On a turntable, a sheet-metal hood covers each table's support. Its end toward the central partition is open, and chips get in. Please close it.

Datum is the turntable's axis and the carrying beam's top face. The hood is 230 mm wide outside, 165 high, and starts 20 mm from the partition's middle plane. The partition's bottom rail reaches 15 mm from that plane. Wear plates on it start 118 mm to either side of the axis and end 58 mm above the beam; their screw heads stand 19.2 mm from the plane. On one side a screwed-on cover lies over the hood's upper edge, 35 mm in over the top and down the side; it starts 1 mm from the hood's open end.

An air hose of 6 mm rises on the centre line, 22 mm from the plane, and bends into the hood just above the beam. No load but flying chips. Two per machine, 100 a year.

Only 5 mm is free between hood and rail, so the part is a flat 2 mm S235 sheet, laser-cut and welded to the hood's end. It leaves 3 mm to the rail.

Its outline is a T. Up to 60 mm above the beam it is 230 mm wide, as the hood is, and so stays 3 mm clear of the wear plates, whose screw heads would otherwise hit it. Above them it widens to 320 mm. The top edge stands 3 mm over the hood and leaves a ledge for the weld. Where the hood's cover lies, the weld goes inside the hood, as a bead outside would hit the cover.

The lower edge clears the beam by 2 mm. A notch 20 mm wide, up to 12 mm above the beam, lets the hose through; without it the sheet would cut 1 mm into the hose. It leaves the hose 7 mm on each side, so only fine chips can pass, under the lower edge and beside the hose. A notch 130 mm wide would leave 62 mm open on each side, and chips that drop between rail and shield would get in there. The shield is powder coated with its hood.

The model, in OpenSCAD:

```openscad
// Shield. Closes a hood toward the partition.
// The origin lies on the turntable's axis at the floor, 472 under the beam's top face; y points from the partition to the hood.

$fn = 96;
eps = 0.01;

SHEET = 2;
BEAM_Z = 452;
BEAM_T = 20;
BEAM_W = 226;
BEAM_TOP = BEAM_Z + BEAM_T;
HOOD_TOP = 637;
HOOD_Y = [20, 430];
SHIELD = [160, 532];

half = BEAM_W / 2 + SHEET;
low = BEAM_TOP + 2;

// Stands a sketch in (x, z) at y; it extrudes to -y.
module across(y) {
    translate([0, y, 0]) rotate([90, 0, 0]) children();
}

module panel(u0, u1, v0, v1, radius = 0) {
    offset(r = radius) offset(delta = -radius)
        translate([u0, v0]) square([u1 - u0, v1 - v0]);
}

module outline() {
    // rounds the inner corners
    offset(r = -2) offset(delta = 2) {
        panel(-half, half, low, HOOD_TOP);
        panel(-SHIELD[0], SHIELD[0], SHIELD[1], HOOD_TOP + 3, 3);
    }
}

difference() {
    across(HOOD_Y[0]) linear_extrude(SHEET) outline();
    // for the air hose of 6; narrow, to keep chips out
    across(HOOD_Y[0] + eps) linear_extrude(SHEET + 2 * eps)
        panel(-10, 10, BEAM_Z, BEAM_TOP + 12, 4);
}
```
